- Job: the pressure shell of a 2 in globe valve. It joins two pipes in line and holds the seat.
- Datum: where the pipe axis meets the upright stem axis.
- Pipes: Rp 2 at both ends, pipe ends up to 25.7 mm long; a wrench holds the end being screwed on. At most 140 mm over the ends.
- Bonnet: M50 × 1.5 spigot, 12.5 mm long; its 63 mm flange bears 50 mm above the datum with about 14 kN.
- Disc: 44 mm across, enters from above. Its cone, 30° to the axis, seals on a 42.4 mm circle 2 mm above the datum, then lifts 12 mm.
- Flow comes from under the disc; at least 1,000 mm² of way.
- Loads: 10 bar, tested at 15; 7 kN down on the seat.
- Water, oil, air, steam to 120 °C; no drinking water.
- Keep metal and cost low; 20,000 a year.

The flow has to step up through a level seat inside a straight body, and only a cored casting gives that room cheaply. I sand cast it in brass CC754S, on its side round one core, then mill the flats and bore and thread the ports, neck and seat.

A Z-shaped partition divides the inside. It is 6 mm thick for the 7 kN thrust: round the 45 mm seat boss that is 7,000 / (π × 45 × 6) = 8 MPa in shear. Bending stresses it more, and is to be tested. The seat bore is 40 mm, or 1,257 mm².

The globe's wall is 4 mm. The least wall, 2.6 mm, lies over the port thread at the waist and sees 17 MPa at 15 bar. Threads 26 mm deep take the longest pipe end.

The ends are 65 mm hexagons for the wrench. The neck is 58 mm across, which leaves a sealing land 3.5 mm wide outside the thread's chamfer. A raised arrow with tapered sides shows the flow.

The part in FreeCAD (millimetres):

```python
"""Body."""

from math import cos, radians, sin, sqrt, tan

import FreeCAD as App
import Part
from FreeCAD import Vector

CHAMFER = 0.5
LENGTH = 123
END_AF = 65
END_LENGTH = 21
END_R = 38  # the round that the hexagon's flats are cut from
END_CHAMFER, END_ROUND = 1.5, 2.5  # at the outer and inner ends of its corners
END_DRAFT = 5
GLOBE_R = 38.5
WAIST_R = 31.3
WAIST_FILLET = 3
WAIST_X = 37.5  # where the flats run out
NECK_D = 58
NECK_TOP = 50
NECK_FILLET = 6
ARROW = [(15, 0), (7, 5), (6, 1.8), (-1, 1.8), (-3, 4.5), (-13.5, 4.5), (-9, 0)]  # upper half of the flow arrow
ARROW_Z = 1
ARROW_RELIEF = 1
PORT_D = 59.614
PORT_MINOR = 56.656
PORT_THREAD, PORT_BORE = 26, 28  # the longest R 2 pipe end goes 25.7 in
WALL = 4
PORT_CORE_D, NECK_CORE_D, SEAT_CORE_D = 53, 45, 36.5
PARTITION_X, PARTITION_WALL, PARTITION_BEND = 29.5, 6, 6.5  # it carries the stem's thrust
DECK_Z = -2.5  # middle of the partition's level part
CORE_FILLET = 2.5
NECK_THREAD_D, FINE_PITCH = 50, 1.5  # M50 x 1.5
NECK_THREAD, NECK_BORE = 15, 27
SEAT_D, SEAT_TOP_D, SEAT_BOSS_D = 40, 42.4, 45
SEAT_Z, SEAT_ANGLE = 2, 30  # the angle is to the stem axis
SEAT_SLOPE = tan(radians(SEAT_ANGLE))
SEAT_BEVEL = (SEAT_TOP_D - SEAT_D) / 2 / SEAT_SLOPE

ORIGIN = Vector(0, 0, 0)
X_AXIS, Y_AXIS, Z_AXIS = Vector(1, 0, 0), Vector(0, 1, 0), Vector(0, 0, 1)


def section(points):
    """A closed outline in the XZ plane."""
    return Part.makePolygon([Vector(x, 0, z) for x, z in points + points[:1]])


def turned(points):
    """The solid that an XZ outline sweeps around the Z axis."""
    return Part.Face(section(points)).revolve(ORIGIN, Z_AXIS, 360)


def make_globe():
    """Globe with a plain round at each end."""
    end, inner = LENGTH / 2, LENGTH / 2 - END_LENGTH
    draft = radians(END_DRAFT)
    root = inner - (END_R - WAIST_R) * tan(draft)
    waist, corner = Vector(root, WAIST_R, 0), Vector(inner, END_R, 0)
    up = Vector(sin(draft), cos(draft), 0)  # along the drafted shoulder
    out = Vector(-cos(draft), sin(draft), 0)  # square to it, towards the waist

    # the waist fillet touches the globe's arc and the shoulder
    rise = GLOBE_R - WAIST_R
    arc_r = (root**2 + rise**2) / (2 * rise)
    arc_centre = Vector(0, GLOBE_R - arc_r, 0)
    start = waist + out * WAIST_FILLET - arc_centre
    along = start.dot(up)
    waist_run = sqrt(along**2 - start.dot(start) + (arc_r + WAIST_FILLET) ** 2) - along
    waist_centre = waist + out * WAIST_FILLET + up * waist_run
    waist_middle = waist_centre + (waist - waist_centre).normalize() * WAIST_FILLET
    on_globe = arc_centre + (waist_centre - arc_centre) * (arc_r / (arc_r + WAIST_FILLET))
    shoulder_bottom = waist + up * waist_run

    # the round between the shoulder and the end
    end_run = END_ROUND * tan(radians(45 - END_DRAFT / 2))
    end_centre = Vector(inner + end_run, END_R - END_ROUND, 0)
    end_middle = end_centre + (corner - end_centre).normalize() * END_ROUND
    shoulder_top = corner - up * end_run
    on_end = Vector(inner + end_run, END_R, 0)

    right = [
        Part.Arc(on_globe, waist_middle, shoulder_bottom).toShape(),
        Part.LineSegment(shoulder_bottom, shoulder_top).toShape(),
        Part.Arc(shoulder_top, end_middle, on_end).toShape(),
        Part.LineSegment(on_end, Vector(end, END_R, 0)).toShape(),
        Part.LineSegment(Vector(end, END_R, 0), Vector(end, 0, 0)).toShape(),
    ]
    left = [edge.mirror(ORIGIN, X_AXIS) for edge in reversed(right)]
    crown = Part.Arc(Vector(-on_globe.x, on_globe.y, 0), Vector(0, GLOBE_R, 0), on_globe).toShape()
    axis = Part.LineSegment(Vector(end, 0, 0), Vector(-end, 0, 0)).toShape()
    profile = Part.Wire([crown] + right + [axis] + left)
    return Part.Face(profile).revolve(ORIGIN, X_AXIS, 360)


def make_body_outside():
    """Globe, hexagon ends, neck and flow arrow."""
    end = LENGTH / 2
    globe = make_globe()

    # the arrow's sides are drafted, with sharp corners
    height = 5 * ARROW_RELIEF
    foot = section(ARROW + [(x, -z) for x, z in ARROW[-2:0:-1]])
    top = foot.makeOffset2D(-height * tan(radians(END_DRAFT)), join=2).Wires[0]
    arrow = Part.makeLoft([foot, top.translated(Vector(0, -height, 0))], True, True)
    arrow = arrow.translated(Vector(0, 3 * ARROW_RELIEF - GLOBE_R, ARROW_Z))
    arrow = arrow.common(globe.translated(Vector(0, -ARROW_RELIEF, 0)))

    body = globe
    corner_r = END_AF / 2 / cos(radians(30))
    for x in (WAIST_X, -end):
        hexagon = Part.makePolygon([
            Vector(x, corner_r * sin(radians(60 * i)), corner_r * cos(radians(60 * i))) for i in (0, 1, 2, 3, 4, 5, 0)
        ])
        prism = Part.Face(hexagon).extrude(Vector(end - WAIST_X, 0, 0))
        flats = Part.makeCylinder(END_R + 1, end - WAIST_X, Vector(x, 0, 0), X_AXIS).cut(prism)
        body = body.cut(flats)

    body = body.fuse(Part.makeCylinder(NECK_D / 2, NECK_TOP)).removeSplitter()
    neck_root = App.BoundBox(
        -NECK_D / 2 - 1, -NECK_D / 2 - 1, 0, NECK_D / 2 + 1, NECK_D / 2 + 1, NECK_TOP - 1
    )
    body = body.makeFillet(NECK_FILLET, [e for e in body.Edges if neck_root.isInside(e.BoundBox)])
    return body.fuse(arrow)


def make_waterway():
    """The cored room on both sides of the Z-shaped partition."""
    end, inner, port = LENGTH / 2, LENGTH / 2 - END_LENGTH, PORT_CORE_D / 2
    vault = Part.Arc(Vector(-inner, port, 0), Vector(0, GLOBE_R - WALL, 0), Vector(inner, port, 0)).toShape()
    sides = Part.makePolygon([
        Vector(inner, port, 0),
        Vector(end, port, 0),
        Vector(end, 0, 0),
        Vector(-end, 0, 0),
        Vector(-end, port, 0),
        Vector(-inner, port, 0),
    ])
    room = Part.Face(Part.Wire([vault] + sides.Edges)).revolve(ORIGIN, X_AXIS, 360)

    half = PARTITION_WALL / 2
    outline = section([
        (-PARTITION_X - half, GLOBE_R),
        (-PARTITION_X - half, DECK_Z - half),
        (PARTITION_X - half, DECK_Z - half),
        (PARTITION_X - half, -GLOBE_R),
        (PARTITION_X + half, -GLOBE_R),
        (PARTITION_X + half, DECK_Z + half),
        (-PARTITION_X + half, DECK_Z + half),
        (-PARTITION_X + half, GLOBE_R),
    ])
    outline.translate(Vector(0, -GLOBE_R, 0))
    partition = Part.Face(outline).extrude(Vector(0, 2 * GLOBE_R, 0))
    # inside of the bends, then outside
    for inside, radius in ((True, PARTITION_BEND - half), (False, PARTITION_BEND + half)):
        bends = []
        for edge in partition.Edges:
            middle = edge.CenterOfMass
            if abs(middle.y) < 1 and abs(middle.z) < GLOBE_R / 2 and (abs(middle.x) < PARTITION_X) == inside:
                bends.append(edge)
        partition = partition.makeFillet(radius, bends)

    reach = PARTITION_X + PARTITION_WALL
    around_partition = App.BoundBox(-reach, -GLOBE_R, -GLOBE_R, reach, GLOBE_R, GLOBE_R)
    room = room.cut(partition)
    room = room.makeFillet(
        CORE_FILLET,
        [e for e in room.Edges if not isinstance(e.Curve, Part.Line) and around_partition.isInside(e.BoundBox)],
    )

    boss = Part.makeCone(
        SEAT_BOSS_D / 2 + SEAT_Z - DECK_Z, SEAT_BOSS_D / 2, SEAT_Z - DECK_Z, Vector(0, 0, DECK_Z)
    )
    seat_core = Part.makeCylinder(SEAT_CORE_D / 2, 4 * PARTITION_WALL, Vector(0, 0, DECK_Z - 2 * PARTITION_WALL))
    neck_core = Part.makeCylinder(NECK_CORE_D / 2, NECK_TOP - GLOBE_R / 3, Vector(0, 0, GLOBE_R / 3))
    return room.cut(boss).fuse(seat_core).fuse(neck_core)


def threaded_mouth(d, minor, thread, bore):
    """Half section of a female thread that opens upward at z = 0, with its lead-in and run-out."""
    return [(0, 0), (d / 2 + CHAMFER, 0), (d / 2, -CHAMFER), (d / 2, -thread), (minor / 2, -thread), (minor / 2, -bore), (0, -bore)]


port = Part.makeCompound([
    turned(threaded_mouth(PORT_D, PORT_MINOR, PORT_THREAD, PORT_BORE)),
    turned([(END_R - END_CHAMFER, 0), (END_R + END_CHAMFER, 0), (END_R + END_CHAMFER, -2 * END_CHAMFER)]),
]).translated(Vector(0, 0, LENGTH / 2))
neck = turned(
    threaded_mouth(NECK_THREAD_D, NECK_THREAD_D - FINE_PITCH, NECK_THREAD, NECK_BORE)
).translated(Vector(0, 0, NECK_TOP))
seat = turned([
    (0, SEAT_Z), (SEAT_TOP_D / 2, SEAT_Z), (SEAT_D / 2, SEAT_Z - SEAT_BEVEL),
    (SEAT_D / 2, DECK_Z - PARTITION_WALL), (0, DECK_Z - PARTITION_WALL),
])

body = (
    make_body_outside()
    .cut(make_waterway())
    .cut(port.rotated(ORIGIN, Y_AXIS, 90))
    .cut(port.rotated(ORIGIN, Y_AXIS, -90))
    .cut(neck)
    .cut(seat)
    .removeSplitter()
)

result = body
Part.show(result)
```
